This piece joins an actuator's rear cap to its motor housing and carries the rotor's rear bearing and a sensor board. 500 a year, indoors, up to 85 °C.

z runs forward from the board's face. Cap and housing are 60 outside, 50 bore; the cap ends at z 6, the housing starts at z 9. Ten M2.5 screws pass on a 55.5 circle, first at 18°; a 2 mm dowel at radius 28, 0°. The bearing is 37 × 7 from z 10, with a spring washer behind it from z 9. The rotor's gear is 15 across. A counter gear, 14.4 across, z 2.5 to 5, sits 13.5 off axis at 90°, its 7 × 3 bearing from z 5.5. The 37 mm board has M2 screws at radius 15.5, 40°, 180° and 320°, and 1 mm solder tails. Motor contacts, 4.4 across, pass at radius 21.7, 166°, 180° and 194°; a thermistor lead at 270°. The joint carries 8,000 N.

Everything here hangs on concentricity, so I turn it from 6061 bar and mill the pockets afterwards. A 3 mm flange fills the gap between cap and housing. Pilots of 49.92 on both sides centre it in the 50 mm bores. The flange takes a push in plain compression, about 10 MPa on its 800 mm²; a pull goes through the screws.

From the front, a 37 mm bore runs down to z 9, which leaves the washer 1 mm. A 16 mm hole clears the rotor's gear. Beside it is a stepped pocket for the counter gear: 15.4 across for the wheel, 7.03 for its bearing, and a 5.5 mm hole through to the front.

The board's face is hollowed 1.2 mm for the solder tails, with three tapped posts left standing. The contacts pass through one curved slot, 4.7 wide, and the thermistor lead through a 7 mm slot. These leave walls of about 0.85 mm to the bearing bore and 0.9 to the outside. The rim under the counter gear's bearing is thinner still, 0.5 mm.

The model, in build123d:

```python
"""Bearing seat."""

import math
from build123d import *

BODY_D = 60
CAP_TO = 44.5
HOUSING_FROM = 47.5
SCREWS = 10
SCREW_CIRCLE = 55.5
SCREW_HOLE = 2.7
SLIP = 0.03
PILOT_PLAY = 0.08
EDGE = 0.3
LEAD_IN = 0.5
REAR_D = 37
WHEEL_MODULE = 0.6
ENCODER_TEETH = 23
COUNTER_TEETH = 22
COUNTER_D = 7
COUNTER_W = 3
COUNTER_FROM = 44
COUNTER_HOLE_D = 5.5
COUNTER_ROOM_D = 15.4
SEAT_FROM, SEAT_TO, SEAT_HOLE_D = 38.5, 56, 16
CAP_BORE = 50
DOWEL_D = 2
SEAT_DOWEL_R = 28
CORNER_R = 3.2
BOARD_SCREW_D = 2
BOARD_TAPPED = 6
POST_D = 6
ENCODER_SCREW_R = 15.5
ENCODER_SCREW_ANGLES = (40, 180, 320)
ENCODER_RELIEF_D = 36.6
ENCODER_RELIEF = 1.2
LEAD_R = 21.7
PHASE_ANGLE = 14
PLUG_D = 4.4
PLUG_PLAY = 0.3
NTC_SLOT_L = 7
NTC_ANGLE = 270
SCREW_ANGLES = [360 / SCREWS * (k + 0.5) for k in range(SCREWS)]
PHASE_ANGLES = [180 + k * PHASE_ANGLE for k in (-1, 0, 1)]
COUNTER_Y = WHEEL_MODULE * (ENCODER_TEETH + COUNTER_TEETH) / 2
BEARING_SEAT = (
    [(CAP_BORE - PILOT_PLAY, SEAT_FROM, EDGE), (CAP_BORE - PILOT_PLAY, CAP_TO), (BODY_D, CAP_TO, EDGE), (BODY_D, HOUSING_FROM, EDGE),
     (CAP_BORE - PILOT_PLAY, HOUSING_FROM), (CAP_BORE - PILOT_PLAY, SEAT_TO, LEAD_IN)],
    [(SEAT_HOLE_D, SEAT_FROM), (SEAT_HOLE_D, HOUSING_FROM, EDGE), (REAR_D, HOUSING_FROM), (REAR_D, SEAT_TO, EDGE)])
STANDING = (Align.CENTER, Align.CENTER, Align.MIN)


def corners(outlines, zero=0):
    """The half section as (radius, z), with its chamfers cut."""
    ring = outlines[0] + outlines[1][::-1]
    points = [Vector(d / 2, z - zero) for d, z, *_ in ring]
    cut = []
    for k, (point, corner) in enumerate(zip(points, ring)):
        sides = (points[k - 1], points[(k + 1) % len(points)])
        cut += [point + (side - point).normalized() * corner[2] for side in sides] if len(corner) > 2 else [point]
    return [(p.X, p.Y) for p in cut]


def half_section(outlines, zero=0):
    with BuildSketch(Plane.XZ) as sketch:
        Polygon(*corners(outlines, zero), align=None)
    return sketch.sketch


def polar(radius, angles):
    return [(radius * math.cos(math.radians(a)), radius * math.sin(math.radians(a))) for a in angles]


def board_relief(diameter, screw_r, angles, z=0):
    """The hollow under a board, which leaves a post at each screw."""
    inner, outer = screw_r - POST_D / 2, diameter / 2 + 0.2
    with BuildSketch(Plane.XY.offset(z)) as sketch:
        Circle(diameter / 2)
        with Locations(*polar((inner + outer) / 2, angles)):
            Circle((outer - inner) / 2, mode=Mode.SUBTRACT)
        fillet([v for v in sketch.vertices() if math.hypot(v.X, v.Y) > diameter / 2 - 0.01 and abs(v.Y) > 0.01], CORNER_R)
    return sketch.sketch


def phase_slot(width):
    """Round the three motor contacts."""
    with BuildSketch() as sketch:
        SlotArc(Edge.make_three_point_arc(*polar(LEAD_R, PHASE_ANGLES)), width)
    return sketch.sketch


def lead_slots():
    """In the bearing seat, for the motor plugs and the thermistor's lead."""
    with BuildSketch() as sketch:
        add(phase_slot(PLUG_D + PLUG_PLAY))
        with PolarLocations(LEAD_R, 1, NTC_ANGLE):
            SlotOverall(NTC_SLOT_L, PLUG_D + PLUG_PLAY, rotation=90)
    return sketch.sketch


length = SEAT_TO - SEAT_FROM
with BuildPart() as part:
    revolve(half_section(BEARING_SEAT, SEAT_FROM), Axis.Z)
    extrude(board_relief(ENCODER_RELIEF_D, ENCODER_SCREW_R, ENCODER_SCREW_ANGLES), ENCODER_RELIEF, dir=(0, 0, 1), mode=Mode.SUBTRACT)
    with BuildSketch():
        add(lead_slots())
        with Locations(*polar(SCREW_CIRCLE / 2, SCREW_ANGLES)):
            Circle(SCREW_HOLE / 2)
        with Locations((SEAT_DOWEL_R, 0)):
            Circle(DOWEL_D / 2)
    extrude(amount=length, mode=Mode.SUBTRACT)
    with Locations(*polar(ENCODER_SCREW_R, ENCODER_SCREW_ANGLES)):
        Cylinder(BOARD_SCREW_D / 2, BOARD_TAPPED, align=STANDING, mode=Mode.SUBTRACT)
    with Locations((0, COUNTER_Y)):
        for d, floor in ((COUNTER_ROOM_D, COUNTER_FROM), (COUNTER_D + SLIP, COUNTER_FROM + COUNTER_W), (COUNTER_HOLE_D, HOUSING_FROM)):
            Cylinder(d / 2, floor - SEAT_FROM, align=STANDING, mode=Mode.SUBTRACT)

result = part.part
```
